- Job: hold up the rear of a deep UPS cabinet, anywhere along an adjustable rack rail.
- Datum: x along the rail from this piece's clamp stud, y outward from the cabinet's guiding face, z up.
- Rail behind it: a flat web, inner face at y 1.9, outer at 3.8, top at z 85.7, with a slot 6.4 mm wide (6.26 coated) centred on z 45.5.
- Clamp: one M6 clinch stud through the slot, nut outside, head flush inside.
- Main ledge beside it: top at z 1.9, may sit 0.13 mm low. This piece must never stand above it or turn.
- Rail closed: the main ledge's end is at x 51 and the slot's rounded end at x −52.85. This piece is the stop between them.
- Load: 225 N down, anywhere on it.
- Indoors, powder coated black.
- 8,000 a year, half for left rails and half for right.

A single stud would let the piece swing, so a tongue at each end is bent out through the slot. With 225 N at one end of the ledge, each tongue takes 225 × 51/100 = 115 N. The tongues are 5.8 mm wide, which leaves about 0.3 mm of play after coating, and reach y 7.5, well through the web.

Both ends are alike, so one piece serves either hand. At 8,000 a year that pays for a small progressive die in 1.9 mm DC01 coil, followed by tumbling and powder. Slits 2 mm wide free the tongues. A 6 mm hole at z 75 locates the strip in the die and hangs the piece for coating.

The ledge is 28 mm wide and 102 mm long, which fills the closed rail's gap. With the load at its tip the root sees 6 × 225 × 28/(102 × 1.9²) = 103 MPa. Its top is at z 1.4, 0.5 mm under the main ledge, more than the play can lift it.

The part in FreeCAD (millimetres):

```python
"""Short ledge. The same at both ends, so that one piece serves either rail.

Here y points inward, against the brief's: the ledge is at +y, the web and tongues at -y.
"""

import FreeCAD as App
import Part
from FreeCAD import Vector

T = 1.9  # 14 gauge
BEND_R = 1.3  # inside
BEND_OUT = BEND_R + T
CORNER_R = 1
HEIGHT = 88
MID = 45.5  # height of the slot's middle line, and so of the stud and the tongues
LEDGE_W = 28  # inward from the guiding face
THREAD = 6
SHORT_L = 102
SHORT_DROP = 0.5  # under the long ledge, so that the play in the slot never lifts it into a chassis's way
TONGUE_W, TONGUE_OUT = 5.8, 7.5
SLIT_W, SLIT_L = 2, 11
PILOT_D, PILOT_Z = 6, 75  # locates the strip in the die, and hangs the piece for coating
LIP_PLAY = 0.4  # from the top of the rail's web to the lip of the main ledge's piece: room for two coats of powder
CHANNEL_H = HEIGHT - T - LIP_PLAY


def prism(points, direction):
    return Part.Face(Part.makePolygon(points + points[:1])).extrude(direction)


def fillet(shape, radius, *middles):
    """Round the edges that have their middles at the given points."""
    edges = [e for e in shape.Edges if any(e.CenterOfMass.isEqual(m, 1e-4) for m in middles)]
    return shape.makeFillet(radius, edges)


end, ledge = SHORT_L / 2, T - SHORT_DROP  # ledge: height of its upper face
short = prism([
    Vector(-end, LEDGE_W, ledge - T),
    Vector(-end, -T, ledge - T),
    Vector(-end, -T, CHANNEL_H),
    Vector(-end, 0, CHANNEL_H),
    Vector(-end, 0, ledge),
    Vector(-end, LEDGE_W, ledge),
], Vector(SHORT_L, 0, 0))
short = fillet(short, BEND_OUT, Vector(0, -T, ledge - T))
short = fillet(short, BEND_R, Vector(0, 0, ledge))
short = fillet(
    short,
    CORNER_R,
    Vector(-end, LEDGE_W, ledge - T / 2),
    Vector(end, LEDGE_W, ledge - T / 2),
    Vector(-end, -T / 2, CHANNEL_H),
    Vector(end, -T / 2, CHANNEL_H),
)

slit_h = TONGUE_W + 2 * SLIT_W
slits = [
    Part.makeBox(2 * SLIT_L, T, slit_h, Vector(x - SLIT_L, -T, MID - slit_h / 2))
    for x in (-end, end)
]
thread = Part.makeCylinder(THREAD / 2, T, Vector(0, -T, MID), Vector(0, 1, 0))
pilot = Part.makeCylinder(PILOT_D / 2, T, Vector(0, -T, PILOT_Z), Vector(0, 1, 0))
for tool in slits + [thread, pilot]:
    short = short.cut(tool)

# a tongue at each end rides in the slot and keeps the ledge level
z = MID - TONGUE_W / 2
tongue = prism([
    Vector(end - SLIT_L, 0, z),
    Vector(end, 0, z),
    Vector(end, -TONGUE_OUT, z),
    Vector(end - T, -TONGUE_OUT, z),
    Vector(end - T, -T, z),
    Vector(end - SLIT_L, -T, z),
], Vector(0, 0, TONGUE_W))
tongue = fillet(tongue, BEND_OUT, Vector(end, 0, MID))
tongue = fillet(tongue, BEND_R, Vector(end - T, -T, MID))

result = short.fuse(tongue).fuse(tongue.mirror(Vector(0, 0, 0), Vector(1, 0, 0))).removeSplitter()
Part.show(result)
```
